We're after a piston for a small double-acting cylinder, 50 a year. The steel barrel has a 40 mm bore and is 51 mm long between its end faces; the stroke must be 25 mm, with the piston itself as the stop at both ends.

The rod comes from below. It has a 22 mm shoulder, then a neck 15.95 mm in diameter and 7.5 long with an O-ring, then M14 × 1.5 reaching 25.5 mm above the shoulder. At the lower end, oil enters through a 4 mm hole in the end face, 17.8 mm off the axis, and must get under the piston even when it is hard down. At the upper end, oil enters at the centre, through a recess in the end face 28 mm across and 2 mm deep. Pressure is up to 90 bar from above and 150 bar from below. The seal is a standard 40 × 29 × 4.2 mm. Side load is small, and the piston must be tightened from its top face.

Barrel less stroke leaves 51 − 25 = 26 mm, and that is the piston's height. Ductile iron slides well on a steel bore with only a seal between, so I need no separate guide rings. It is turned all over, to 39.9 mm.

The seal groove, 29 mm at its floor, sits in the middle of the running surface, with about 10 mm of iron above and below as guides.

Underneath, a boss 27 mm across stands 1.5 mm proud and makes the stop. The ring of space around it keeps the off-centre oil hole open, so pressure can lift the piston from its end position.

A 16 mm recess, 8 mm deep, centres on the rod's neck and gives its O-ring a plain wall, with a lead-in at the mouth. The M14 × 1.5 thread follows. Two 4 mm holes in the top take a pin spanner.

The part in CadQuery (millimetres):

```python
"""Piston."""

import math
import cadquery as cq

M14_FINE = (14, 1.5)
PLAY = 0.05  # off the shaft in a running or slip fit
BORE_D = 40
PISTON_H = 26
PISTON_BOSS = 1.5
ROD_NECK = (16, 7.5)
PISTON_SEAL = (29, 4.2)
SIDES = (-1, 1)


def hole_tool(at, d, depth, angle=118):
    """What a drill going down from a point takes away."""
    r = d / 2
    tip = depth + r / math.tan(math.radians(angle / 2))
    return (
        cq.Workplane("XZ", origin=at)
        .polyline([(0, 0.5), (r, 0.5), (r, -depth), (0, -tip)])
        .close()
        .revolve(360, (0, 0, 0), (0, 1, 0))
    )


def chamfered(r, z0, z1, edge):
    """The outside of a round from z0 to z1, with both ends chamfered."""
    step = math.copysign(edge, z1 - z0)
    return [(r - edge, z0), (r, z0 + step), (r, z1 - step), (r - edge, z1)]


def groove(d, width, at, out):
    """A groove in a shaft of radius out, from height at upward."""
    return cq.Workplane("XY", origin=(0, 0, at)).circle(out + 1).circle(d / 2).extrude(width)


PISTON_HOLES = [((0, s * 14, PISTON_H), 4, 4) for s in SIDES]  # for a pin spanner
PISTON_SEAL_H = (PISTON_H + PISTON_BOSS - PISTON_SEAL[1]) / 2
PISTON_OUTLINE = [(13.5, 0), (13.5, PISTON_BOSS), *chamfered(BORE_D / 2 - PLAY, PISTON_BOSS, PISTON_H, 0.8)]
PISTON_RECESS = [(ROD_NECK[0] / 2 + 0.4, 0), (ROD_NECK[0] / 2, 1), (ROD_NECK[0] / 2, ROD_NECK[1] + 0.5), (M14_FINE[0] / 2, ROD_NECK[1] + 0.5)]


def make_piston():
    piston = (
        cq.Workplane("XZ")
        .polyline([*PISTON_OUTLINE, (M14_FINE[0] / 2, PISTON_H), *PISTON_RECESS[::-1]])
        .close()
        .revolve(360, (0, 0, 0), (0, 1, 0))
        .cut(groove(*PISTON_SEAL, PISTON_SEAL_H, BORE_D / 2))
    )
    for hole in PISTON_HOLES:
        piston = piston.cut(hole_tool(*hole))
    return piston


result = make_piston()
```
